A worm reducer with its motor, 63 kg together, hangs on the lower end of an upright shaft. This part holds it there.

Take the reducer's lower face as z = 0, with z upward. Its hollow output shaft has a 42 mm bore and is 62 mm across. It turns inside a fixed housing that ends at the same level, with almost no gap round it. The upright shaft ends inside the bore at z = 35, so that the reducer needs less travel to be let down clear of it. That end has two M8 threads, 22 mm deep, each 10 mm off centre. Higher up, the hollow shaft bears against a spacer, and it must be drawn up tight against this.

The part turns with the shaft, which starts and brakes under load. It is taken off from below whenever the reducer is serviced. Sixty a year, in a damp drive room.

The reducer's weight, 63 x 9.81 = 620 N, has to pass from the hollow shaft's lower face to a shaft that ends 35 mm higher. The retainer is a flange with a plug, turned in one piece from C45 bar and blackened.

The flange is 60 mm across and 6 mm thick, and bears on the hollow shaft's end face. The plug is 40 mm across, with 1 mm of play all round in the bore. Even pushed fully to one side, the flange's rim only comes level with the 62 mm hollow shaft, so it can't rub on the fixed housing.

The plug is 34 mm long and stops 1 mm short of the shaft's end. The screws therefore pull the flange against the reducer and not the plug against the shaft.

Two 9 mm holes take M8 screws off centre. A single central screw could be worked loose by starting and braking; a pair keeps the part from turning on the shaft.

CAD program (FreeCAD, mm):

```python
"""Reducer retainer. Carries the upper reducer on the centre shaft, which ends inside it so that the reducer can be let down clear."""

import math

import FreeCAD as App
import Part
from FreeCAD import Vector

LEAD_IN = 1
SHOULDER_R = 0.8
UPPER = dict(width=155, bore=42)
UPPER_REDUCER_Z = 315
SHAFT_Z0 = 195
END_SCREWS = [(0, -10), (0, 10)]  # a pair in the shaft's end, which reversing can't undo
END_WASHER_T = 6
THREAD = {8: (9, 13, 6, 13, 5.3, 1.25)}


def drill(shape, d, z0, z1, at):
    holes = [Part.makeCylinder(d / 2, z1 - z0, Vector(x, y, z0)) for x, y in at]
    return shape.cut(holes)


def clear(shape, m, z0, z1, at):
    """Clearance holes for screws of size m."""
    return drill(shape, THREAD[m][0], z0, z1, at)


def lathed(flange_r, body_r, z0, z1):
    """A turned piece with its shoulder at z = 0: square edges get a lead-in, the square shoulder a radius."""
    points = [
        (body_r, SHOULDER_R),
        (body_r, z1 - LEAD_IN),
        (body_r - LEAD_IN, z1),
        (0, z1),
        (0, z0),
        (flange_r - LEAD_IN, z0),
        (flange_r, z0 + LEAD_IN),
        (flange_r, -LEAD_IN),
        (flange_r - LEAD_IN, 0),
        (body_r + SHOULDER_R, 0),
    ]
    points = [Vector(r, 0, z) for r, z in points]
    inset = SHOULDER_R * (1 - math.sqrt(0.5))
    shoulder = Part.Arc(points[-1], Vector(body_r + inset, 0, inset), points[0]).toShape()
    profile = Part.Wire(Part.makePolygon(points).Edges + [shoulder])
    return Part.Face(profile).revolve(Vector(0, 0, 0), Vector(0, 0, 1), 360)


reach = SHAFT_Z0 - UPPER_REDUCER_Z + UPPER["width"] - 1
part = lathed(60 / 2, (UPPER["bore"] - 2) / 2, -END_WASHER_T, reach)
part = clear(part, 8, -END_WASHER_T, reach, END_SCREWS)

result = part
Part.show(result)
```
